- Frame of a benchtop thermal cycler, carrying all 8.3 kg (81 N); 4,000 a year.
- Datum: x right from the middle, y back from the fan's axis, z up from the frame's underside; mm.
- Screwed from below: feet, M6 (±88, -165 and 117); grille, M4 (±45, -196); supply 152×89, M4 (±60, -166 and -111).
- Control board 160×96 on 8 mm standoffs, centred at y 106; M3 (±75, 63 and 149), (-34, 63), (2, 63), (-8, 149).
- Cooler's bridge on top, z 101.5: M4 (±97, -93 and 142).
- Fan 120×120×25, top at z 57.5, slides in sideways after the cooler; M4 screws from below at ±52.5; breathes through the floor.
- Lid's leads come in through the left side, in a grommet for a 16 mm hole at y 115, z 43.5.
- Back, outer face y 158, openings at (x, z): inlet 28×54 (86, 57.5); exhaust 127×42 (2, 81.5); air intake 127×39 (2, 36); USB pocket 38×27 (-85.5, 87.5); serial 18×10 (-85.5, 57.5); network 15×16 (-85.5, 29.5). Rear panel: M4 (87, 97.5), (-69, 30.5).
- Mains inside: earth it. No welding shop.

Supply, board, cooler and rear panel screw to this frame, and nothing can be welded, so it is one blank of 1 mm galvanised steel, laser-cut and bent. Floor, sides and back wall are one piece. The back wall's flanges lap round the outside of the sides and take two M4 screws each.

The sides turn inward at the top by 16.5 mm to give the bridge a seat. An M4 thread in 1 mm sheet has only 1 / 0.7 = 1.4 turns, so the screws go into clinch nuts. M4 clinch nuts ask for about 7 mm to a free edge, or the edge bulges and they hold less. These sit 97 - 90 = 7 mm from the lip's; a lip of 15.5 mm would leave them only 6 mm.

A 150 x 56 mm window in each side lets the 120 x 25 mm fan in under the fitted cooler. Its screws follow from below through 9.5 mm floor holes, which pass their 8 mm heads. Beside them, 22 slots of 53 x 6 mm feed the fan: 22 x 310 = 6,800 mm². The sides fall away toward the front. An earth stud stands on the floor near the inlet.

The part in CadQuery (millimetres):

```python
"""Chassis.

The origin lies 63 in front of the fan's axis and 22.5 below the frame's underside:
y here is the brief's y + 63, and z the brief's z + 22.5.
"""

import math

import cadquery as cq

HALF_WIDTH = 120
WALL = 2.5
FEET = [(x, y) for y in (-102, 180) for x in (-88, 88)]
FOOT_H = 20
PANEL_SCREWS = [(87, 120), (-69, 53)]
INLET = (86, 80)
SERIAL = (-85.5, 80)
NETWORK = (-85.5, 52)
POCKET = (-85.5, 110)
POCKET_SIZE = (34, 23)
EXHAUST = (2, 105.4)
SHEET, FLOOR, CHASSIS_X, CHASSIS_TOP, BACK_WALL = 1, FOOT_H + WALL, 106.5, 124, 221
CHASSIS_FRONT = -142
CHASSIS_REAR, CORNER_GAP, CORNER_Y = 216, 0.1, 206
CORNER_SCREWS = [(-1, 50), (-1, 82), (1, 50), (1, 112)]  # side, z
SIDE_WINDOW, SIDE_WINDOW_AT = (150, 56), (75, 72)  # the fan and the hand that plugs the cooler's leads into the board pass here
BRIDGE_FRONT = -40
BRIDGE_SCREWS = [(x, y) for y in (-30, 205) for x in (-97, 97)]
SUPPLY_Y = -68
SUPPLY_SCREWS = [(x, SUPPLY_Y + y) for y in (-35, 20) for x in (-60, 60)]
GRILLE_SCREWS = [(-45, -133), (45, -133)]
BOARD_Y = 169
BOARD_HOLES = [(x, y) for y in (-43, 43) for x in (-75, 75)] + [(-34, -43), (2, -43), (-8, 43)]
EARTH = (92, 150)
FAN_PITCH = 105
BLOCK_Y = 63
CHASSIS_CABLE = (178, 66)
FAN_SCREWS = [(x * FAN_PITCH / 2, BLOCK_Y + y * FAN_PITCH / 2) for y in (-1, 1) for x in (-1, 1)]
STACK = (0, BLOCK_Y)


def channel_block(width, bottom, top, r=0):
    """A block as long as the chassis, with its long edges rounded."""
    block = cq.Workplane("XY", origin=(0, CHASSIS_FRONT, bottom)).box(
        width, CHASSIS_REAR - CHASSIS_FRONT, top - bottom, centered=(True, False, False)
    )
    return block.edges("|Y").fillet(r) if r else block


def folded(on, corner, ends, start, end):
    """Sheet with one square bend, with an inside radius of one thickness.

    corner is the outer corner of the bend; ends says where the two legs stop.
    """
    (u, v), (end_u, end_v) = corner, ends
    du, dv = math.copysign(SHEET, end_u - u), math.copysign(SHEET, end_v - v)
    return (
        cq.Workplane(on)
        .workplane(offset=start)
        .moveTo(end_u, v)
        .lineTo(u + 2 * du, v)
        .tangentArcPoint((u, v + 2 * dv), relative=False)
        .lineTo(u, end_v)
        .lineTo(u + du, end_v)
        .lineTo(u + du, v + 2 * dv)
        .tangentArcPoint((u + 2 * du, v + dv), relative=False)
        .lineTo(end_u, v + dv)
        .close()
        .extrude(end - start)
    )


def back_plate(size, at, r):
    """A rounded plate as thick as the back wall and in its place; at is (x, z)."""
    return (
        cq.Workplane("XZ", origin=(0, BACK_WALL, 0))
        .center(*at)
        .rect(*size)
        .extrude(SHEET)
        .edges("|Y")
        .fillet(r)
    )


def side_holes(d, side, places):
    """Drills from the middle out through one side; places are (y, z)."""
    return cq.Workplane("YZ").pushPoints(places).circle(d / 2).extrude(side * HALF_WIDTH)


corner = CHASSIS_X + SHEET / 2 + CORNER_GAP

# floor, sides and the two lips on top, whose free edges stay 7 from the middles of the bridge's clinch nuts
chassis = (
    channel_block(2 * CHASSIS_X, FLOOR, CHASSIS_TOP, 2 * SHEET)
    .cut(channel_block(2 * (CHASSIS_X - SHEET), FLOOR + SHEET, CHASSIS_TOP - SHEET, SHEET))
    .cut(channel_block(2 * (CHASSIS_X - 16.5), CHASSIS_TOP - SHEET, CHASSIS_TOP))
)

# sloped front and the openings in the sides
chassis = chassis.cut(
    cq.Workplane("YZ")
    .polyline([(-142, 34), (BRIDGE_FRONT, 116), (BRIDGE_FRONT, 130), (-142, 130)])
    .close()
    .extrude(HALF_WIDTH, both=True)
)
chassis = chassis.cut(
    cq.Workplane("YZ")
    .center(*SIDE_WINDOW_AT)
    .rect(*SIDE_WINDOW)
    .extrude(HALF_WIDTH, both=True)
    .edges("|X")
    .fillet(6)
)
chassis = chassis.cut(side_holes(16, -1, [CHASSIS_CABLE]))
for s in (-1, 1):
    chassis = chassis.cut(side_holes(5.4, s, [(CORNER_Y, z) for side, z in CORNER_SCREWS if side == s]))

# back wall
chassis = chassis.union(folded("YZ", (BACK_WALL, FLOOR), (CHASSIS_REAR, 36), -100, 100))
chassis = chassis.union(back_plate((2 * corner - 3 * SHEET, 96), (0, 84), 3))
for s, high in dict(CORNER_SCREWS).items():  # the back wall wraps round the sides and is screwed to them
    flange = folded("XY", (s * (corner + SHEET / 2), BACK_WALL), (0, CORNER_Y - 8), 42, high + 8)
    flange = flange.cut(side_holes(4.5, s, [(CORNER_Y, z) for side, z in CORNER_SCREWS if side == s]))
    chassis = chassis.union(flange)

for at, size, r in (
    ((EXHAUST[0], 104), (127, 42), 3),
    ((EXHAUST[0], 58.5), (127, 39), 3),
    (INLET, (28, 54), 1),
    (POCKET, (POCKET_SIZE[0] + 4, POCKET_SIZE[1] + 4), 7),
    (SERIAL, (18, 10), 1),
    (NETWORK, (15, 16), 0.5),
):
    chassis = chassis.cut(back_plate(size, at, r))
back_face = cq.Workplane("XZ", origin=(0, BACK_WALL, 0))
chassis = chassis.cut(back_face.pushPoints(PANEL_SCREWS).circle(2.7).extrude(SHEET))
chassis = chassis.cut(back_face.center(*SERIAL).rarray(25, 1, 2, 1).circle(1.6).extrude(SHEET))

# floor
chassis = chassis.cut(
    cq.Workplane("XY", origin=(*STACK, FLOOR))
    .rarray(FAN_PITCH / 10, 58, 11, 2)  # the outer ends lie under the fan's screws
    .slot2D(53, 6, 90)
    .extrude(SHEET)
)
for d, places in (
    (8.7, FEET),
    (9.5, FAN_SCREWS),
    (5.4, GRILLE_SCREWS),
    (4.5, SUPPLY_SCREWS),
    (4.2, [(x, BOARD_Y + y) for x, y in BOARD_HOLES]),
    (4, [EARTH]),
):
    chassis = chassis.cut(
        cq.Workplane("XY", origin=(0, 0, FLOOR)).pushPoints(places).circle(d / 2).extrude(SHEET)
    )

# bridge screws in the lips
chassis = chassis.cut(
    cq.Workplane("XY", origin=(0, 0, CHASSIS_TOP - SHEET))
    .pushPoints(BRIDGE_SCREWS)
    .circle(5.4 / 2)
    .extrude(SHEET)
)

result = chassis
```
